Where a drone's leg meets its skid tube, something must hold the two together and still let a bent leg be changed.
- Both tubes are 22 mm outside and meet end to end. A plug inside keeps them in line; it is fast in the skid tube and loose in the leg.
- The tubes' axis is 19 mm above the ground. Nothing should touch a flat floor.
- In a hard landing the legs try to spread, and pull the joint apart with about 130 N.
- The fitter has hex keys. The tubes are not to be drilled.
- Grit, wash water and liquid fertiliser.
- Quantity: 1,200 a year.

No drilling and quick release point to a split ring that straddles the joint and is pinched by one screw. It is 20 mm long, so each tube gets 10 mm of grip. An M3 screw at 0.3 N m pulls 0.3 / (0.2 × 0.003) = 500 N. Round the tube, with friction of 0.15, that grips with 2π × 500 × 0.15 = 470 N, or 235 N on each side, against the 130 N needed.

The ring is 32 mm outside and stays 3 mm off the floor. Its ear reaches 23 mm from the axis, so it has to be turned away from the ground. A 1.5 mm slit divides the ear; one half has a clearance hole and the other is tapped, so there is no nut to lose. A 3 mm blend joins ear and ring.

It is milled from 6061-T6, with the bore chamfered at one end to start on the tube, and anodised.

The model, in build123d:

```python
"""Skid collar."""

from build123d import *

M3 = 3
M3_FREE = 3.4
LEAD_IN = 0.4
LEG_D = 22
SKID_COLLAR_D = 32
SKID_COLLAR_L = 20
EAR_W = 12
EAR_REACH = 23
EAR_SCREW = 19.5
EAR_SLIT = 1.5
EAR_CORNER, EAR_BLEND = 1, 3
FOOT = (Align.CENTER, Align.CENTER, Align.MIN)
HEAD = (Align.CENTER, Align.CENTER, Align.MAX)


def skid_collar_outline():
    with BuildSketch() as outline:
        Circle(SKID_COLLAR_D / 2)
        Rectangle(EAR_REACH, EAR_W, align=(Align.MIN, Align.CENTER))
        fillet(outline.vertices().filter_by(lambda v: v.X > EAR_SCREW), EAR_CORNER)
        fillet(outline.vertices().filter_by(lambda v: 0 < v.X < SKID_COLLAR_D / 2), EAR_BLEND)
    return outline.sketch


with BuildPart() as collar:
    extrude(skid_collar_outline(), amount=SKID_COLLAR_L / 2, both=True)
    with Locations((0, 0, SKID_COLLAR_L / 2)):
        CounterSinkHole(LEG_D / 2, LEG_D / 2 + LEAD_IN, SKID_COLLAR_L, 90)
    Box(SKID_COLLAR_D, EAR_SLIT, SKID_COLLAR_L, align=(Align.MIN, Align.CENTER, Align.CENTER), mode=Mode.SUBTRACT)
    with Locations(Pos(EAR_SCREW, 0) * Rot(-90, 0, 0)):
        Cylinder(M3_FREE / 2, EAR_W, align=FOOT, mode=Mode.SUBTRACT)
        Cylinder(M3 / 2, EAR_W, align=HEAD, mode=Mode.SUBTRACT)

result = collar.part
```
